- Job: braces one leg of a rover's camera mast against swaying fore and aft.
- Datum: the point on a level aluminium foot where the stay's axis starts.
- The stay's upper end meets the level underside of an aluminium plate, 309 mm above the datum, 236 mm ahead of it and 87 mm nearer the rover's middle. That plate is welded to the mast's leg.
- Both ends are welded.
- Load: the mast's head may weigh up to 10 kg and stands 0.8 m above the feet. With jolts of 2 g, one stay carries about 0.5 kN, push or pull.
- Outdoors, in rain and dust.
- 10 a year, for left and right sides.

Since both neighbours are level, a straight tube with two parallel mitres fits between them without notching or bending. The same piece, swung about a vertical line through the datum, serves left and right.

- From the brief, its length is √(309² + 236² + 87²) = 398 mm, and it leans 39° from upright. Both ends are sawn to that lean.
- I take 6061 tube, 22.2 mm outside with a 2.4 mm wall. It would buckle at about 32 kN, against 0.5 kN of load. The wall is there for the weld, which would burn through thinner tube.
- A 3 mm hole, 50 mm from the foot, lets hot air out while the ends are welded.

Sawing and one drilled hole suit ten a year.

The model, in FreeCAD:

```python
"""Mast stay. The origin is the datum, but the tube is drawn along Z: as fitted, up lies 39 degrees from Z toward +X, and both ends are level."""

import math

import FreeCAD as App
import Part
from FreeCAD import Vector

T6 = 6.35
TYRE_R = 305
AXLE_DROP = 116
PIVOT_Z = TYRE_R + AXLE_DROP
FOOT_X = (378, 596)
FOOT_DROP = 31
FOOT_TOE = 36
TUBE_WALL = 2.4
MAST_FOOT_Y = 279
MAST_FOOT_Z = PIVOT_Z - FOOT_DROP + T6
KNEE_Z = 705
STAY_D, STAY_FOOT, STAY_TOP = 22.225, Vector(FOOT_X[0] + FOOT_TOE, MAST_FOOT_Y, MAST_FOOT_Z), Vector(650, 192, KNEE_Z)


def lean(foot, top):
    return math.degrees((top - foot).getAngle(Vector(0, 0, 1)))


d = STAY_D
wall = TUBE_WALL
foot = STAY_FOOT
top = STAY_TOP

long = (top - foot).Length
reach = long + d

part = Part.makeCylinder(d / 2, long + 2 * d, Vector(0, 0, -d))
part = part.cut(Part.makeCylinder(d / 2 - wall, long + 2 * d, Vector(0, 0, -d)))

# the space between the two level ends
between = Part.makeBox(2 * reach, 2 * d, top.z - foot.z, Vector(-reach, -d, 0))
between.rotate(Vector(0, 0, 0), Vector(0, 1, 0), lean(foot, top))
part = part.common(between)

part = part.cut(Part.makeCylinder(3 / 2, d, Vector(0, 0, 50), Vector(-1, 0, 0)))  # vent

result = part
Part.show(result)
```
